This pin holds a reclining chair's armrest at the chosen notch. With the middle of the leg as datum, it sits in 10.3 mm bores through two cheeks of the leg head, each from 18.6 to 23 mm out, with open space between them, and carries a notched rib on each side from 24.2 to 27.5 mm out; the inboard rib may pull with the whole 590 N, square to the pin. It is pushed in from the inboard side through an 11.7 mm hole in the armrest, centred 0.7 mm below the bores, whose walls stand 34.5 mm inboard and 35.6 mm outboard, and afterwards it mustn't work out either way; it lives outdoors without grease, and the yearly need is 200,000.

Both ends must carry a rib, so there is no room for a head. The pin is a plain tube 10 mm across and 67 mm long, from 33 mm inboard to 34 mm outboard, with chamfered ends.

The inboard rib pulls 5 mm outside the middle of the cheek, which bends the pin with 590 × 5 = 3 N·m. Its section modulus is about 94 mm³, so it sees some 31 MPa. Acetal bears about 65 MPa briefly and lets the ribs slide over it dry.

A barb on a 2 mm wide spring tongue clicks out behind the inboard cheek, in the open space of the head, and stops the pin from coming back. The armrest's outboard wall stops it the other way. The slit round the tongue ends inside the cheek, so the tube is whole where the ribs load it. But the slit begins only 1.8 mm inward of the cheek's middle, where the pin still bends with 2.9 N·m, and nothing keeps the pin from turning. With the tongue facing toward or away from the pull, a 3 mm tongue between 1.2 mm slits would leave the tube a section modulus of only some 42 mm³ and about 69 MPa, which is 4 MPa more than acetal bears. So the tongue is only 2 mm wide and its slits 0.8 mm; that leaves about 59 mm³ and 49 MPa.

It is injection moulded lying in the parting, with a 4.6 mm core from each end. The web left between the cores lies beyond the tongue's root, so it doesn't stiffen the spring.

The part in FreeCAD (millimetres):

```python
"""Rack pin. A tube along z, which points inboard; the origin is the pin's middle, 0.5 mm outboard of the middle of the leg. The barb of its spring tongue catches behind the inner cheek of the leg's head, and the arm's outer skirt bars the other way."""

import math

import FreeCAD as App
import Part
from FreeCAD import Vector

RIB_DRAFT = 0.6
FAR = 800  # reaches past any piece
RACK_PIN_D = 10
RACK_PIN_ENDS, RACK_PIN_CORE = (-33, 34), 4.6  # ends from the middle of the leg, outboard positive
RACK_PIN_WEB, RACK_BARB_W = -8, 2  # the web between its two hollows lies beyond the root of its tongue
BARB = 1.4
TONGUE = 25
SLIT = 0.8  # tongue and slits are narrow, as the pin still bends hard where they begin
LEG_HEAD = (0, 46, 3, 41.5, 4)  # z, width, inner face, outer face, wall
CHEEK = 4.4
SIDES = (-1, 1)


def polygon_wire(points, y):
    """A closed wire through (x, z) points at the given y."""
    return Part.makePolygon([Vector(x, y, z) for x, z in points + points[:1]])


def pin_barb(r, catch, width):
    """A ramp toward -z and a flat shoulder at the depth catch, on the -y side of a pin."""
    profile = polygon_wire(
        [(r - 1, -catch), (r - 1, -catch - 5), (r - 0.2, -catch - 5), (r + BARB, -catch - 1), (r + BARB, -catch)], 0
    )
    ring = Part.Face(profile).revolve(Vector(0, 0, 0), Vector(0, 0, 1), 360)
    return ring.common(Part.makeBox(width + 1, FAR, FAR, Vector(-(width + 1) / 2, -FAR, -FAR / 2)))


def rack_pin_core(way):
    """The hollow in the lower (-1) or the upper (1) end of a rack pin."""
    end = way * (RACK_PIN_ENDS[1] - RACK_PIN_ENDS[0]) / 2
    depth = abs(RACK_PIN_WEB + 1.5 * way - end)
    tip = RACK_PIN_CORE / 2 - depth * math.tan(math.radians(0.5))
    return Part.makeCone(RACK_PIN_CORE / 2, tip, depth, Vector(0, 0, end), Vector(0, 0, -way))


def slit_outline(top, inset):
    """The slit round three sides of a tongue that ends at top, drawn in by inset on every side."""
    outer, inner = RACK_BARB_W / 2 + SLIT - inset, RACK_BARB_W / 2 + inset
    low, high = top + SLIT - TONGUE + inset, top + SLIT - inset
    return [
        (-outer, low),
        (-outer, high),
        (outer, high),
        (outer, low),
        (inner, low),
        (inner, top + inset),
        (-inner, top + inset),
        (-inner, low),
    ]


r, half = RACK_PIN_D / 2, (RACK_PIN_ENDS[1] - RACK_PIN_ENDS[0]) / 2
catch = LEG_HEAD[1] / 2 - CHEEK + sum(RACK_PIN_ENDS) / 2 - 0.2

pin = Part.makeCylinder(r, 2 * half, Vector(0, 0, -half))
pin = pin.makeChamfer(0.8, [e for e in pin.Edges if isinstance(e.Curve, Part.Circle)])
pin = pin.fuse(pin_barb(r, -catch, RACK_BARB_W))

# the slit round the tongue
inset = (r + BARB) * math.tan(math.radians(RIB_DRAFT))
slit = Part.makeLoft(
    [
        polygon_wire(slit_outline(catch - 0.2, 0), -r - BARB),
        polygon_wire(slit_outline(catch - 0.2, inset), 0),
    ],
    True,
    True,
)
pin = pin.cut(slit)

for way in SIDES:
    pin = pin.cut(rack_pin_core(way))

result = pin
Part.show(result)
```
